We need 20,000 caps a year to close the moving end of a vacuum switch, between an alumina tube and a steel plate. The tube's end land is the datum: it spans 48.6 to 54 mm diameter and has a 48.2 mm pilot that stands 2 mm into the cap. The plate has a 37 mm flange whose underside lies 10.2 mm above the land, and a 33.8 mm hub that reaches 5.5 mm down from it and must be centred. Both joints are vacuum-tight, take a 0.1 mm layer and are made at about 820 °C. In service the atmosphere presses the cap inwards with about 140 N.

Copper shrinks about 0.4 mm more than alumina across the seam on cooling, so something must give. A cup of 1 mm oxygen-free copper, annealed by the joining heat, is meant to yield at its rim and so spare the ceramic.

It is drawn in two steps to one sheet thickness. The lower part is 50.5 mm across, which gives a 48.5 mm bore and 0.3 mm of play on the pilot. The rim stands on edge on the land and is faced flat after drawing.

The upper step is 41.5 mm across and 3.5 mm high. Its top is flat over 38.5 mm, enough to seat the 37 mm flange, and little thin sheet is left unsupported round the plate.

A 34 mm hole centres the hub with 0.2 mm of play for the joint. The overall height of 10 mm puts the top one filler layer below the flange. Every bend has a radius, to ease the drawing.

The part in CadQuery (millimetres):

```python
"""Moving cap. Two-step copper cup; its hole centres the steel plate.

Drawn upside down: the pierced top lies on z = 0, and the rim that stands on the tube's land is at z = 10.
"""

import cadquery as cq

CAP_D = 50.5
CAP_R = 3
MOVING_CAP_H = 10
SHOULDER_H, STEP_D, STEP_R, STEP_ROOT_R = 6.5, 41.5, 1.5, 1
MOVING_CAP_T = 1
HUB_D = 33.8
PRESSED_PLAY = 0.2
MOVING_CAP_HOLE = HUB_D + PRESSED_PLAY


def round_form(*corners):
    """A solid of revolution, from its corners (r, z, radius) in rising order."""
    start = (0, corners[0][1])
    section = cq.Sketch().polygon(
        [start, *[(r, z) for r, z, _ in corners], (0, corners[-1][1]), start]
    )
    for r, z, radius in corners:
        if radius:
            corner = cq.selectors.NearestToPointSelector((r, z, 0))
            section = section.vertices(corner).fillet(radius).reset()
    return cq.Workplane("XZ").placeSketch(section).revolve(360, (0, 0, 0), (0, 1, 0))


def moving_cap_form(inset):
    r, step, shoulder = CAP_D / 2 - inset, STEP_D / 2 - inset, MOVING_CAP_H - SHOULDER_H + inset
    return round_form((step, inset, STEP_R - inset), (step, shoulder, STEP_ROOT_R + inset),
                      (r, shoulder, CAP_R - inset), (r, MOVING_CAP_H, 0))


thickness = MOVING_CAP_T
hole = MOVING_CAP_HOLE

outside, inside = moving_cap_form(0), moving_cap_form(thickness)
shell = outside.cut(inside).cut(cq.Workplane("XY").circle(hole / 2).extrude(thickness))

result = shell
```
